- Datum: the knuckle end of a robotic index finger's first segment; z along the finger, x toward the grip from the hinge strip's middle plane.
- The part gives this PLA segment a soft gripping face and continues its outer skin.
- Segment: 46.5 mm between joints; half width 9.7 mm at the knuckle, 8.7 mm at the next joint. Its front stands at x = 9.6, 13.4 and 9.8 for z = 10.5, 23 and 36.
- Both ends are bevelled 45°, from x = 0.6 at 1.7 mm from the joint. The bevels close toward the neighbouring pieces and must stay hard.
- A cord slides in a slot 2 mm wide on the centre line, which reaches x = 3.9 at the knuckle and 4.6 at the next joint. It must stay closed.
- Load: up to 16 N at mid-length when the drive stalls.
- PLA softens near 60 °C. Needed: 150 a year.

Up to 16 N presses on the middle of the segment, where its front bulges most, so the rubber is thickest there. The pad is urethane of Shore A 30, cast on the printed segment. It cures cold, which the PLA needs.

In side view the pad starts 10.5 mm from each joint at x = 8 and leans inward from there, so both bevels stay hard. Its edge dips in a curve to x = 3.4 at mid-length, which brings rubber round the finger's sides, where a held object also touches.

At that depth a plain recess would break into the cord's slot. A printed spine 8.4 mm wide therefore stands up to x = 7.5 along the centre line, with 3 mm corner radii. It leaves at least 2.9 mm of plastic over the slot and 5.9 mm of rubber at the crown, and gives the casting more surface to bond to.

CAD program (FreeCAD, mm):

```python
"""Index proximal pad."""

import math
import FreeCAD as App
import Part
from FreeCAD import Vector

PROXIMAL, ROOT, JOINT = 46.5, 15.5, 10.5  # length of the segment; cover's height at the knuckle and the middle joint
BACK_FULLNESS = 2.7
ROOT_HALF = 9.7
JOINT_HALF = 8.7
PAD_START, PAD_EDGE = 10.5, 3.4


def section(z, half, back, front):
    """A rounded outline, widest at x = 0. n: 2 is an ellipse's corner, 4 a full one."""
    points = []
    for k in range(36):
        c, s = math.cos(math.radians(10 * k)), math.sin(math.radians(10 * k))
        n = 2.1 if c > 0 else BACK_FULLNESS
        r = (abs(c) ** n + abs(s) ** n) ** (-1 / n)
        points.append(Vector(r * c * (front if c > 0 else back), r * s * half, z))
    curve = Part.BSplineCurve()
    curve.interpolate(Points=points, PeriodicFlag=True, Parameters=[float(k) for k in range(37)])
    return Part.Wire([curve.toShape()])


def eased(rows, count):
    """Rows at even steps, on curves through the given ones that never overshoot them."""
    steps = [math.dist(a, b) for a, b in zip(rows, rows[1:])]
    rates = [[(v - u) / h for u, v in zip(a, b)] for a, b, h in zip(rows, rows[1:], steps)]
    slopes = [rates[0], *([2 * p * q / (p + q) if p * q > 0 else 0 for p, q in zip(a, b)] for a, b in zip(rates, rates[1:])), rates[-1]]
    for i in range(count):
        s, k = i * sum(steps) / (count - 1), 0
        while k < len(steps) - 1 and s > steps[k]:
            s, k = s - steps[k], k + 1
        t, h = s / steps[k], steps[k]
        yield [(1 + 2 * t) * (1 - t) ** 2 * a + t * (1 - t) ** 2 * h * p + t * t * (3 - 2 * t) * b + t * t * (t - 1) * h * q
               for a, b, p, q in zip(rows[k], rows[k + 1], slopes[k], slopes[k + 1])]


def half_width(z):
    return ROOT_HALF + (JOINT_HALF - ROOT_HALF) * z / PROXIMAL


def proximal_skin():
    fronts = [(-1, 8.5), (PAD_START, 9.6), (PROXIMAL / 2, 13.4), (PROXIMAL - PAD_START, 9.8), (PROXIMAL + 1, 10)]
    rows = [(z, half_width(z), ROOT + (JOINT - ROOT) * z / PROXIMAL, front) for z, front in fronts]
    return Part.makeLoft([section(*row) for row in eased(rows, 16)], True, False, False, 8)


def proximal_pad_room():
    middle = PROXIMAL / 2
    reach = middle - PAD_START
    start, end = Vector(8, 0, middle - reach), Vector(8, 0, middle + reach)
    edge = Part.BSplineCurve()
    edge.interpolate(Points=[start, Vector(PAD_EDGE, 0, middle), end],
                     InitialTangent=Vector(-1, 0, 0.4), FinalTangent=Vector(1, 0, 0.4))
    front = Part.makePolygon([end, Vector(16, 0, middle + reach - 5), Vector(16, 0, middle - reach + 5), start])
    face = Part.Face(Part.Wire([edge.toShape()] + front.Edges))
    body = face.extrude(Vector(0, 12, 0)).fuse(face.extrude(Vector(0, -12, 0))).removeSplitter()

    # spine over the cord's channel
    spine = Part.makeBox(7.5, 8.4, 2 * middle, Vector(0, -4.2, 0))
    corners = [e for e in spine.Edges if e.CenterOfMass.x > 7.4 and abs(e.CenterOfMass.z - middle) < 0.01]
    return body.cut(spine.makeFillet(3, corners))


form = proximal_skin()
room = proximal_pad_room()

result = form.common(room)
Part.show(result)
```
